Behind the output shafts of a small robot's gearbox are four spare shaft seats that carry no shaft in this kit. Each has a brass bush in the inner wall and one in the outer wall, only lightly pressed in. Something must fill the gap so that the bushes can't work loose and the walls can't be squeezed together.

- Bush flanges face each other 11.7 mm apart and are 5.4 mm across.
- Bush bores: 3.5 mm, in line, 4.3 mm deep including the flange.
- A gear of 10.85 mm tip radius turns with its axis parallel, 14.3 mm away.
- The neighbouring seat's axis is 7.4 mm away, and takes the same piece.
- The learner places it by hand while the gearbox is open; it must stay put until the wall is closed.
- No turning and no gear load.
- 12,000 a year.

The job is to fill a length, so the body is 11.7 mm long and touches both flanges. At 5.3 mm across, it covers nearly the whole flange and clears the gear by 14.3 − 10.85 − 2.65 = 0.8 mm.

A spigot at each end, 2.5 mm long and 3.55 mm thick, is 0.05 mm thicker than the bore of its bush. The piece therefore stays in the inner wall while the outer one is brought up. Chamfered tips help both ends to find their holes.

As drawn, though, the spigots are too tight to place by hand. Squeezed by 1.4%, solid ABS presses on the bore's 24 mm² with about 40 MPa, or some 17 MPa if the thin bush stretches. At a friction of 0.25, each spigot then needs roughly 100 to 240 N. Before the piece is made, the spigots must be thinned to 3.4 mm, each with two opposite ribs at its root, 0.3 mm wide, 1 mm long and 3.6 mm across their tops. The ribs lie on the mould's parting line and crush under a push of some 15 N.

It is moulded in ABS. A solid 5.3 mm bar would cool slowly and sink, so the middle is flattened to 4.2 mm and pocketed from both sides, which leaves a web of 1.2 mm. Full round discs, 1 mm thick, remain at the ends to bear on the flanges. The pockets face opposite ways, so a plain two-part mould, split through the axis, forms everything without slides.

The flats are only 3.23 mm across. A 3 mm pocket would leave lips that thin to 0.12 mm, which wouldn't fill cleanly, so the pockets are 2 mm wide at the mouth and leave lips of 0.6 mm. Their walls have 1° of draft, so that the piece comes off the mould freely.

CAD program (CadQuery, mm):

```python
"""Spacer."""

import cadquery as cq

LEAD_IN = 0.3
SPARE_IN = 4.7
SPARE_OUT = 17
EYELET_FLANGE_T = 0.3
SPACER_D, SPACER_END, SPACER_W, SPACER_POCKET, SPIGOT_D, SPIGOT_L = 5.3, 1, 4.2, (2, 8, 1.5), 3.55, 2.5
POCKET_SLOPE = 0.0175  # 1 degree of draft on the pockets' walls


def pocket(width, length, floor, mouth):
    """A pocket along x, width by length at its mouth, that narrows toward its floor."""
    lean = POCKET_SLOPE * abs(mouth - floor)
    return (
        cq.Workplane("YZ", origin=(floor, 0, 0))
        .rect(width - 2 * lean, length - 2 * lean)
        .workplane(offset=2 * (mouth - floor))
        .rect(width + 2 * lean, length + 2 * lean)
        .loft(ruled=True)
    )


SPACER_L = SPARE_OUT - SPARE_IN - 2 * EYELET_FLANGE_T

pocket_w, pocket_l, pocket_depth = SPACER_POCKET

flats = (
    cq.Workplane("XY")
    .rarray(SPACER_W + SPACER_D, 1, 2, 1)
    .box(SPACER_D, 2 * SPACER_D, SPACER_L - 2 * SPACER_END)
)
spacer = (
    cq.Workplane("XY")
    .cylinder(SPACER_L, SPACER_D / 2)
    .cylinder(SPACER_L + 2 * SPIGOT_L, SPIGOT_D / 2)
    .cut(flats)
)
for way in (-1, 1):
    spacer = spacer.cut(pocket(pocket_w, pocket_l, way * (SPACER_W / 2 - pocket_depth), way * SPACER_W / 2))
spacer = spacer.faces("<Z or >Z").edges().chamfer(LEAD_IN)

result = spacer
```
